This is the right half of a forklift's gearbox, which is also the middle of the drive axle and bears 8.3 kN m of bending. 200 a year. Positions are (rearward, up) from the axle, depths outward from the joint face. The joint's outline wraps circles of radius 178 at the axle, 137 at the gear shaft (179.7, −31.7) and 150 at the motor (398.9, 44.3); sixteen M12 screws and two 10 mm dowels lie 12 mm inside it. Bearing cups: 95 mm at the axle, back at 84; 72 mm at the gear shaft and the counter shaft (295.8, 35.3), backs at 18. The axle tube bolts on at 96, with an 80 mm spigot and twelve M12 on 160. The motor sits at 30, with an 80 mm spigot and four M10 on 222. Inside, the differential reaches radius 102 to depth 12 and radius 75 to depth 39. It holds oil.

The piece is a housing and a beam at once, so it is ductile iron, sand cast, with walls far thicker than oil-tightness needs. The flat part is 23 mm thick. Over the differential it rises as a cone, from radius 152 to 112 mm, which carries the bending from the tube's bolt circle out to the joint and draws easily from the sand.

The end wall is 30 mm, tapped through for the M12. The holes open into the oil, so the bolts go in with sealant. Twelve bolts on a 160 mm circle share 8.3 kN m, so the worst sees 2 x 8.3 / (12 x 0.08) = 17 kN.

The joint face and all three bearing seats are milled in one set-up, since the gears run only as true as those seats lie to each other. The tube and motor faces follow in a second. Behind each 72 mm cup a 64 mm recess, 3 mm deep, lets a puller get hold of it. The 95 mm cup is about 81 mm wide inside at its back and the bore behind it is 80, so without a recess a puller would find no edge. Its recess is 86 mm wide and 3 mm deep: that bares 2.5 mm of the cup's back all round, keeps a shoulder 4.5 mm wide under it, and leaves 9 mm of the 80 mm bore to centre the axle tube.

The part in FreeCAD (millimetres):

```python
"""Gear cover. The axle is the z axis, with x rearward and y up; the joint face lies at z = -26, and outward is -z."""

import math
import FreeCAD as App
import Part
from FreeCAD import Vector


def sin(a): return math.sin(math.radians(a))


def cos(a): return math.cos(math.radians(a))


def polar(r, a, about=(0, 0)): return about[0] + r * cos(a), about[1] + r * sin(a)


def circle_of(count, pcd, first=0): return [polar(pcd / 2, first + 360 * k / count) for k in range(count)]


PITCH = {3: 0.5, 6: 1, 8: 1.25, 10: 1.5, 12: 1.75, 16: 2, 20: 2.5}
CLEAR = {3: 3.4, 6: 6.6, 8: 9, 10: 11, 12: 13.5, 16: 17.5, 20: 22}
FIRST, SECOND, FINAL = (3, 19, 50), (4, 17, 50), (5, 17, 56)
GEAR_SHAFT_WAY, COUNTER_SHAFT_WAY, MOTOR_WAY = -10, 30, 5  # each shaft as seen from the one before
GEAR_SHAFT_AT = polar(FINAL[0] * (FINAL[1] + FINAL[2]) / 2, GEAR_SHAFT_WAY)
COUNTER_SHAFT_AT = polar(SECOND[0] * (SECOND[1] + SECOND[2]) / 2, COUNTER_SHAFT_WAY, GEAR_SHAFT_AT)
MOTOR_AT = polar(FIRST[0] * (FIRST[1] + FIRST[2]) / 2, MOTOR_WAY, COUNTER_SHAFT_AT)
CASE_SPLIT, CASE_FLOOR, CASE_END, CASE_WALL, LID_FACE, MOTOR_FACE = -26, 92, 122, 24, -52, -56  # along z; the case is the middle of the axle beam and bears 8.3 kN m
CASE_SEAT, LID_FLOOR, LID_SEAT, TUBE_PILOT_D, MOTOR_PILOT_D = 110, -29, -44, 80, 80
LEAD_IN, PULLER_RELIEF, DIFF_PULLER_RELIEF = 1, (64, 3), (86, 3)  # a puller reaches behind the 72 mm cups and the 95 mm cup
SMALL_BEARING = (35, 72, 18.25, 17, 15)
DIFF_BEARING = (60, 95, 23, 23, 17.5)
PRESS = 0.04
TUBE_BOLTS = circle_of(12, 160, 15)
MOTOR_SCREWS = circle_of(4, 222, 45)
MOTOR_PAD_R = 126
Z = Vector(0, 0, 1)


def hull(*circles):
    """The wire round circles (u, v, radius) that are listed anticlockwise."""
    ways = [math.degrees(math.atan2(b[1] - a[1], b[0] - a[0]) - math.acos((a[2] - b[2]) / math.dist(a[:2], b[:2]))) for a, b in zip(circles, circles[1:] + circles[:1])]
    edges = []
    for k, (here, after) in enumerate(zip(circles, circles[1:] + circles[:1])):
        sweep = (ways[k] - ways[k - 1]) % 360
        edges.append(Part.Arc(*[Vector(*polar(here[2], ways[k - 1] + sweep * f, here), 0) for f in (0, 0.5, 1)]).toShape())
        edges.append(Part.makeLine(Vector(*polar(here[2], ways[k], here), 0), Vector(*polar(after[2], ways[k], after), 0)))
    return Part.Wire(edges)


def drill(shape, d, depth, starts, way):
    return shape.cut([Part.makeCylinder(d / 2, depth, start, way) for start in starts])


def tap(shape, d, depth, starts, way):
    """Blind threads; the core hole runs two pitches further."""
    pitch = PITCH[d]
    shape = drill(shape, d, depth, starts, way)
    return drill(shape, d - pitch, depth + 2 * pitch, starts, way)


def lead_in(shape, d, mouths, way):
    """A chamfer at the mouth of each bore, which runs toward way."""
    return shape.cut([Part.makeCone(d / 2 + LEAD_IN, d / 2, LEAD_IN, mouth, way) for mouth in mouths])


def level(spots, z, about=(0, 0)):
    return [Vector(about[0] + u, about[1] + v, z) for u, v in spots]


def round_at(shape, r, z):
    """Fillet the circular edge at height z."""
    return shape.makeFillet(r, [e for e in shape.Edges if abs(e.CenterOfMass.z - z) < 0.01])


def case_outline(grown, z):
    outline = hull((0, 0, 178 + grown), (*GEAR_SHAFT_AT, 137 + grown), (*MOTOR_AT, 150 + grown))
    return outline.translated(Vector(0, 0, z))


CASE_RIM = [(round(p.x, 1), round(p.y, 1)) for p in case_outline(-CASE_WALL / 2, 0).discretize(Number=33)]
CASE_SCREWS, CASE_DOWELS = CASE_RIM[0:32:2], [CASE_RIM[5], CASE_RIM[19]]


def gear_cover_room():
    room = Part.makeLoft([case_outline(-CASE_WALL, CASE_SPLIT), case_outline(-CASE_WALL - 3, LID_FLOOR)], True, True)
    well = round_at(Part.makeCone(94, 124, CASE_FLOOR - 46, Vector(0, 0, -CASE_FLOOR)), 8, -CASE_FLOOR)
    well = well.fuse(Part.makeCone(124, 128, CASE_SPLIT + 46, Vector(0, 0, -46))).removeSplitter()
    well = round_at(well, 5, -46)
    return room.fuse(well).removeSplitter()


def gear_cover_casting():
    cover = Part.makeLoft([case_outline(0, CASE_SPLIT), case_outline(-0.5, LID_FACE)], True, True)
    hub = Part.makeCone(112, 152, LID_FACE + CASE_END, Vector(0, 0, -CASE_END))
    cover = cover.fuse(round_at(hub, 10, -CASE_END))
    for at, r in ((GEAR_SHAFT_AT, 48), (COUNTER_SHAFT_AT, 48), (MOTOR_AT, MOTOR_PAD_R)):
        cover = cover.fuse(Part.makeCone(r, r + 1.5, LID_FACE - MOTOR_FACE, Vector(*at, MOTOR_FACE))).removeSplitter()
    return cover.cut(gear_cover_room()).removeSplitter()


shafts = [GEAR_SHAFT_AT, COUNTER_SHAFT_AT]
cover = gear_cover_casting()
cover = drill(cover, DIFF_BEARING[1] - PRESS, CASE_SEAT - CASE_FLOOR, [Vector(0, 0, -CASE_FLOOR)], -Z)
cover = lead_in(cover, DIFF_BEARING[1] - PRESS, [Vector(0, 0, -CASE_FLOOR)], -Z)
cover = drill(cover, SMALL_BEARING[1] - PRESS, CASE_SPLIT - LID_SEAT, level(shafts, CASE_SPLIT), -Z)
cover = lead_in(cover, SMALL_BEARING[1] - PRESS, level(shafts, LID_FLOOR), -Z)
cover = drill(cover, *PULLER_RELIEF, level(shafts, LID_SEAT), -Z)
cover = drill(cover, *DIFF_PULLER_RELIEF, [Vector(0, 0, -CASE_SEAT)], -Z)
cover = drill(cover, TUBE_PILOT_D, CASE_END - CASE_SEAT, [Vector(0, 0, -CASE_SEAT)], -Z)
cover = drill(cover, MOTOR_PILOT_D, CASE_SPLIT - MOTOR_FACE, [Vector(*MOTOR_AT, CASE_SPLIT)], -Z)
cover = drill(cover, 12, CASE_END - CASE_FLOOR, level(TUBE_BOLTS, -CASE_END), Z)
cover = tap(cover, 10, 18, level(MOTOR_SCREWS, MOTOR_FACE, MOTOR_AT), Z)
cover = drill(cover, CLEAR[12], CASE_SPLIT - LID_FACE, level(CASE_SCREWS, CASE_SPLIT), -Z)
cover = drill(cover, 10, CASE_SPLIT - LID_FACE, level(CASE_DOWELS, CASE_SPLIT), -Z)

result = cover.removeSplitter()
Part.show(result)
```
